- Root of a quadcopter's folding arm: it holds the arm's tube and swings 118° in a fork.
- Datum: on the tube's axis. x outward, y toward the side it folds to, z along the pivot, mm.
- Fork: gap 20 high, from x = −36.5 to its mouth at x = 3, floor at y = −10.5. Pivot screw 4 mm at (−29, 12.5). Open stop touches at (−1, −10.2).
- A spring-loaded washer presses one face around the pivot; the other face rubs on the fork.
- Tube: 18 outside, 14 bore, inner end at x = −12.5, replaceable. Motor leads continue inward from it.
- Latch base on y = −13: M2.5 × 4 screws at x = 16.4 and 26.4, through 0.8 mm sheet; pull up to 335 N.
- Thrust: 50 N at x = 280, leaning 12° from z: toward the fold side on rear arms, away from it on front arms.
- Must work either way up.
- 1,600 a year, for outdoor use.

Thrust bends the root with 50 N × 277 mm = 13.9 N m at the fork's mouth. The tongue therefore fills the gap: 19.9 mm high, with 0.1 mm for coating and movement. Around the tube bore this gives about 18.5 MPa, of which 3 MPa come from the thrust's lean. It is milled from 6061-T6 and hard anodised for sliding.

The tube seat is 18.04 mm and 45.5 mm deep, ending in a shoulder, with a 14 mm way beyond it for the leads. The leads bend over the inner rim of this way at each fold, and a sharp rim can cut their insulation, so it is rounded by 0.5 mm before the part is anodised. A 0.8 mm slit and two M3 screws in lugs pinch the tube, so it can be replaced. The lugs stand outside the fork. The gap's height leaves only 0.9 mm of wall above and below the seat.

Around the pivot is a boss of 5 mm radius. A 6 mm countersink on each face keeps the friction on its rim, where it holds best.

The latch pad is raised 2.8 mm over the back. Its threads get 4 mm of wall, and the screws stop short of the tube.

The part in build123d (millimetres):

```python
"""Tongue."""

from math import cos, radians, sin, tan
from build123d import *

M3 = 3
M3_CLEAR = 3.2
M2_5 = 2.5
LEAD_IN, EDGE_BREAK, FINE_BREAK = 0.4, 0.3, 0.2
FORK_WAIST = 17.5
GAP_H = 20
GAP_FLOOR = -10.5
GAP_PLAY = 0.1                   # the hard anodise takes half; the rest lies on the washer's side, as the washer presses the tongue on the fork's other cheek
PIVOT = (-29, 12.5)
PIVOT_D = 4
STOP_GAP = 0.3                   # between wall and tongue
TONGUE_H = GAP_H - GAP_PLAY
TONGUE_OUT, TONGUE_SIDE, TONGUE_BACK = 33, 11, GAP_FLOOR + STOP_GAP
BOSS_R, TONGUE_TAIL_ANGLE = 5, 30
LUG_XS, LUG_W, LUG_R = (10, 28.5), 9, 1.5
ROOT_R = 3.2
PINCH_Y = 13.8
PINCH_BORE_D = 5.8
PINCH_BORE_L = 4
PAD_Y, PAD_IN, PAD_OUT, PAD_RAMP = -13, 9.5, 31, 2
SLIT_W, SLIT_SAW_D, SLIT_FLOOR, SLIT_END = 0.8, 40, 7.5, -1
LEAD_D = 14                      # way for the motor leads
LEAD_RIM_R = 0.5                 # the leads bend over its inner rim at each fold
RING_BORE = 6                    # countersinks keep the friction on the rim of the boss
TUBE_D = 18
TUBE_SEAT_D = TUBE_D + 0.04      # close on the ground tube, so that pinching hardly draws the tongue in
TUBE_IN = -12.5
LATCH_X = 10.8
BASE_HOLE_XS = (5.5, 15.5)
BASE_HOLE_D = 2.7
BASE_SCREW_XS = [x + (BASE_HOLE_D - M2_5) / 2 for x in BASE_HOLE_XS]    # the screws already bear on their holes, so the base cannot slip and lose the preload
DOWN = (Align.CENTER, Align.CENTER, Align.MAX)


def rounded(corners):
    """A face from corners (x, y, radius)."""
    with BuildSketch() as shape:
        Polygon(*[c[:2] for c in corners], align=None)
        for x, y, radius in corners:
            if radius:
                fillet(shape.vertices().sort_by_distance((x, y))[0], radius)
    face = shape.face()
    return face if face.normal_at().Z > 0 else -face


def tongue_outline():
    slant = radians(TONGUE_TAIL_ANGLE)
    heel = (PIVOT[0] - BOSS_R * cos(slant), PIVOT[1] - BOSS_R * sin(slant))
    first, second = ((x - LUG_W / 2, x + LUG_W / 2) for x in LUG_XS)
    body = rounded([
        (*heel, 0), (heel[0] + (heel[1] - TONGUE_BACK) * tan(slant), TONGUE_BACK, LUG_R),
        (PAD_IN - PAD_RAMP, TONGUE_BACK, ROOT_R), (PAD_IN, PAD_Y, 1), (PAD_OUT, PAD_Y, 1), (TONGUE_OUT, TONGUE_BACK, 1),
        (TONGUE_OUT, FORK_WAIST, LUG_R), (second[0], FORK_WAIST, LUG_R), (second[0], TONGUE_SIDE, ROOT_R), (first[1], TONGUE_SIDE, ROOT_R),
        (first[1], FORK_WAIST, LUG_R), (first[0], FORK_WAIST, LUG_R), (first[0], TONGUE_SIDE, ROOT_R), (PIVOT[0], TONGUE_SIDE, 0)])
    with BuildSketch() as outline:
        add(body)
        with Locations(PIVOT):
            Circle(BOSS_R)
        fillet(outline.vertices().sort_by_distance((PIVOT[0] + BOSS_R, TONGUE_SIDE))[0], ROOT_R)
    return outline.face()


outline, half = tongue_outline(), TONGUE_H / 2
with BuildPart() as part:
    extrude(outline, half, both=True)
    chamfer(part.faces().filter_by(Plane.XY).edges(), EDGE_BREAK)
    with Locations(Plane.YZ.offset(TONGUE_OUT)):
        CounterSinkHole(TUBE_SEAT_D / 2, TUBE_SEAT_D / 2 + LEAD_IN, TONGUE_OUT - TUBE_IN, 90)
        Hole(LEAD_D / 2)
    fillet(part.edges().filter_by(GeomType.ELLIPSE), LEAD_RIM_R)     # the way leaves through the slanted tail, so its rim is the only ellipse
    with Locations(PIVOT), Locations(Plane.XY.offset(half), Plane.XY.reverse().offset(half)):
        CounterSinkHole(PIVOT_D / 2, RING_BORE / 2, half, 90)
    # pinch screws: clearance below the slit, thread above it
    with Locations([(x, PINCH_Y) for x in LUG_XS]):
        with Locations(Plane.XY.reverse().offset(half)):
            CounterSinkHole(PINCH_BORE_D / 2, PINCH_BORE_D / 2 + FINE_BREAK, PINCH_BORE_L, 90)
            Hole(M3_CLEAR / 2, half)
        with Locations(Plane.XY.offset(half)):
            CounterSinkHole(M3 / 2, M3 / 2 + EDGE_BREAK, half, 90)
    with BuildSketch():
        SlotCenterPoint((TONGUE_OUT, SLIT_FLOOR + SLIT_SAW_D / 2), (SLIT_END, SLIT_FLOOR + SLIT_SAW_D / 2), SLIT_SAW_D)
    extrude(amount=SLIT_W / 2, both=True, mode=Mode.SUBTRACT)
    with Locations(Plane.XZ.offset(-PAD_Y)), Locations([(LATCH_X + x, 0) for x in BASE_SCREW_XS]):
        Cylinder(M2_5 / 2, -PAD_Y, align=DOWN, mode=Mode.SUBTRACT)

result = part.part
```
